Design the fitting that holds a drone's landing leg under its hub.
- The leg is a thin-walled tube, 25 mm outside and 23 inside, leaning outward 18 degrees from square to the mounting face.
- The tube's end lies 5.5 mm from that face, measured along the leg's axis.
- Four M3 screws come through the hub on a 30 x 26 mm pattern, long side in the direction of lean. They reach 6 mm into the fitting.
- Hard landing: 130 N upward at the foot of the leg, 126 mm outward and 388 mm below the face.
- At assembly the leg is turned until both skids are parallel, then fixed. It must be removable with hex keys.
- The tube must not be crushed or drilled at this end.
- Damp grass, dust. 600 a year.

Because the leg has to be turned before it is fixed, I grip it with a slit clamp. The fitting is milled from 6061 aluminium and anodised.

The bore is 25.1 mm and holds 25.5 mm of the tube. Below it a 22 mm bore leaves a shoulder for the tube's end. The slanted face rises 4.1 mm at the outer edge of the bore, so a shoulder at 5.5 mm keeps 1.4 mm of metal there.

The same slant would leave no flange on the outer side. That half is therefore raised to 10.5 mm, which gives the outer screws about 6 mm of thread.

An ear on the outer side takes two M2.5 pinch screws across a 1.5 mm slit. The flange would hold the ear's root stiff, so a second saw cut across the root frees the band to close on the tube.

The model, in build123d:

```python
"""Leg socket. Along the leg's axis z, with the mouth on top and the slanted face for the hub below."""

import math
from build123d import *

M3 = 3
M25 = 2.5
M25_CLEAR = 2.7
TUBE_D = 25
SEAT_D = TUBE_D + 0.1  # the tube is bought to size, so its play is in the bore
LEG_LEAN = 18
LEG_SEAT, LEG_MOUTH = 5.5, 31
FOOT_L, FOOT_W, FOOT_R, FOOT_TOP, FOOT_BORE = 41, 35, 5, 10.5, 22  # flange under the hub
FOOT_WAIST, FOOT_WAIST_R, FOOT_STEP, FOOT_STEP_X, FOOT_FILLET = 5, 10, 3, 4, 4.2
FOOT_HOLES, FOOT_THREAD = (30, 26), 9.5
LEG_PINCH_Z, LEG_SAW_Z = (19.5, 26.5), 27
LEG_SLIT, LEG_RELIEF_X, LEG_RELIEF_Z = 1.5, 8, 14.5  # a saw cut across the ear's root frees the clamp band from the flange
SOCKET_D = 28
EAR_R = 20.5
EAR_W = 8
EAR_FILLET = 2.6
PINCH_R = 17.6
SAW_D = 40
SAW_R = 27
LEAD_IN = 0.3
UP = (Align.CENTER, Align.CENTER, Align.MIN)
DOWN = (Align.CENTER, Align.CENTER, Align.MAX)


def turned(point, angle):
    """A point of a plane, turned about the origin."""
    c, s = math.cos(math.radians(angle)), math.sin(math.radians(angle))
    return point[0] * c - point[1] * s, point[0] * s + point[1] * c


def corners(pitch):
    return [(i * pitch[0] / 2, j * pitch[1] / 2) for i in (-1, 1) for j in (-1, 1)]


def nearest(sketch, *points):
    return [sketch.vertices().sort_by_distance((*p, 0))[0] for p in points]


MOUNT_FACE = Plane.XY.rotated((0, -LEG_LEAN, 0))  # the leg socket's face against the hub


def eared(angle, reach=EAR_R, root_r=EAR_FILLET, stock=0):
    """A socket's outline from its mouth, with the pinch ear at that angle."""
    with BuildSketch(mode=Mode.PRIVATE) as outline:
        Circle(SOCKET_D / 2 + stock)
        with Locations(Rot(0, 0, angle)):
            Rectangle(reach, EAR_W + 2 * stock, align=(Align.MIN, Align.CENTER))
        fillet(nearest(outline, *[turned((SOCKET_D / 2, s * EAR_W / 2), angle) for s in (-1, 1)]), root_r)
    return outline.sketch


def foot_outline():
    with BuildSketch(mode=Mode.PRIVATE) as outline:
        RectangleRounded(FOOT_L, FOOT_W, FOOT_R)
        with Locations((FOOT_WAIST - FOOT_L / 2 - FOOT_WAIST_R, 0)):
            Circle(FOOT_WAIST_R, mode=Mode.SUBTRACT)
    return outline.sketch


def shoulder_outline():
    """The barrel's root, with the raised outer half of the flange."""
    with BuildSketch(mode=Mode.PRIVATE) as outline:
        with Locations((FOOT_L / 2, 0)):
            RectangleRounded(FOOT_L / 2 - FOOT_STEP_X, FOOT_W, FOOT_R, align=(Align.MAX, Align.CENTER))
        Circle(SOCKET_D / 2)
        fillet(nearest(outline, (FOOT_STEP_X, SOCKET_D / 2), (FOOT_STEP_X, -SOCKET_D / 2)), FOOT_FILLET)
    return outline.sketch


with BuildPart() as socket:
    for outline, bottom, top in ((foot_outline(), -FOOT_TOP, FOOT_STEP), (shoulder_outline(), FOOT_STEP, FOOT_TOP), (eared(0), FOOT_TOP, LEG_MOUTH)):
        with BuildSketch(Plane.XY.offset(bottom)):
            add(outline)
        extrude(amount=top - bottom)
    split(bisect_by=MOUNT_FACE)
    with Locations((0, 0, LEG_MOUTH)):
        CounterBoreHole(FOOT_BORE / 2, SEAT_D / 2, LEG_MOUTH - LEG_SEAT)
        Cone(SEAT_D / 2, SEAT_D / 2 + LEAD_IN, LEAD_IN, align=DOWN, mode=Mode.SUBTRACT)
    with Locations([MOUNT_FACE.location * Pos(p) * Rot(180, 0, 0) for p in corners(FOOT_HOLES)]):
        Cylinder(M3 / 2, FOOT_THREAD, align=DOWN, mode=Mode.SUBTRACT)
    with BuildSketch(Plane.XZ):
        with Locations((SAW_R, LEG_SAW_Z + SAW_D / 2)):
            SlotCenterToCenter(SAW_D, SAW_D, rotation=90)
    extrude(amount=LEG_SLIT / 2, both=True, mode=Mode.SUBTRACT)
    with Locations((LEG_RELIEF_X + SAW_D / 2, 0, LEG_RELIEF_Z)):
        Cylinder(SAW_D / 2, LEG_SLIT, mode=Mode.SUBTRACT)
    with Locations(Plane.XZ), Locations([(PINCH_R, z) for z in LEG_PINCH_Z]):
        Cylinder(M25 / 2, EAR_W, align=UP, mode=Mode.SUBTRACT)
        Cylinder(M25_CLEAR / 2, EAR_W, align=DOWN, mode=Mode.SUBTRACT)

result = socket.part
```
